This is the magnet body of a 24 V holding brake inside a servo motor. It carries the coil and the springs, and pulls the armature off the friction disc.

Zero is its back, which sits on three lugs of the housing. Their steps centre a 76 mm body in 76.1 mm, 3.5 mm high. Three M3 screws run through it into the lugs, at 34.5 mm radius, 120° apart. On its front stand three spacers, 6.5 mm across, round the same screws.

The shaft is 23 mm. The armature is 76 mm outside with a 24.5 mm bore, 0.15 mm from the front when the brake is on. The coil is 42.2 mm inside, 56.8 mm outside and 17.5 mm long. A plug header, 5.9 mm wide, must reach the rim between the lugs, 26° counterclockwise from a screw as seen on the front. It stands 3.25 mm out past the rim, into a hollow corner of the housing. Six springs, 6 mm across, must be 18.15 mm long with the brake on.

Allow 27 mm of height. Coil and header are potted in before the magnet is mounted. 12,000 a year.

It needs soft magnetic steel in a round, stepped shape, so it is pressed from iron powder and sintered. The spring pockets are drilled, the poles ground, and the whole blackened.

The well for the coil runs from 42 to 57 mm in diameter and is 18 mm deep, so the coil lies 0.5 mm below the poles. With a total height of 25.5 mm the floor is 7.5 mm. There the flux crosses 2π × 21 × 7.5 = 990 mm², a little more than the inner pole's 914 mm², so the floor does not choke the magnet.

The spring pockets are also 18 mm deep, which with the 0.15 mm gap gives the springs their length. They are 6.5 mm wide and sit midway in the outer pole, with 1.5 mm of wall on each side. A slot of about 6 mm cuts through that pole for the header. The 24.5 mm bore clears the shaft by 0.75 mm.

The part in CadQuery (millimetres):

```python
"""Brake yoke."""

from math import cos, radians, sin
import cadquery as cq

CLEAR = {2.5: 2.9, 3: 3.4, 4: 4.5, 6: 6.6}
GLUE = 0.02
YOKE_L = 25.5
YOKE_D = 76
YOKE_BORE = 24.5
WELL_D = (42, 57)
WELL_DEEP = 18
SLOT_ANGLE = -34
BRAKE_R, SPRING_R, SPRINGS, SPRING_ANGLE, SPRING_POCKET = 34.5, 33.25, 6, -15, 6.5
COIL_HEADER = (4.5, 5.9, 6)


def polar(r, angle):
    return r * cos(radians(angle)), r * sin(radians(angle))


def circle_of(r, count, first=0):
    return [polar(r, first + k * 360 / count) for k in range(count)]


SPACER_HOLES = circle_of(BRAKE_R, 3, 60)
SPRING_HOLES = circle_of(SPRING_R, SPRINGS, SPRING_ANGLE)


def tube(d, bore, length):
    return cq.Workplane("XY").circle(d / 2).circle(bore / 2).extrude(length)


def yoke_well():
    slot = (
        cq.Workplane("XY")
        .box(YOKE_D, COIL_HEADER[1] + 2 * GLUE, WELL_DEEP, centered=(False, True, False))
        .rotate((0, 0, 0), (0, 0, 1), SLOT_ANGLE)
    )
    core = cq.Workplane("XY").circle(WELL_D[0] / 2).extrude(WELL_DEEP)
    return cq.Workplane("XY").circle(WELL_D[1] / 2).extrude(WELL_DEEP).union(slot).cut(core)


yoke = (
    tube(YOKE_D, YOKE_BORE, YOKE_L)
    .faces(">Z")
    .workplane(origin=(0, 0, YOKE_L))
    .pushPoints(SPRING_HOLES)
    .hole(SPRING_POCKET, WELL_DEEP)
    .faces(">Z")
    .workplane(origin=(0, 0, YOKE_L))
    .pushPoints(SPACER_HOLES)
    .hole(CLEAR[3])
    .cut(yoke_well().translate((0, 0, YOKE_L - WELL_DEEP)))
)

result = yoke
```
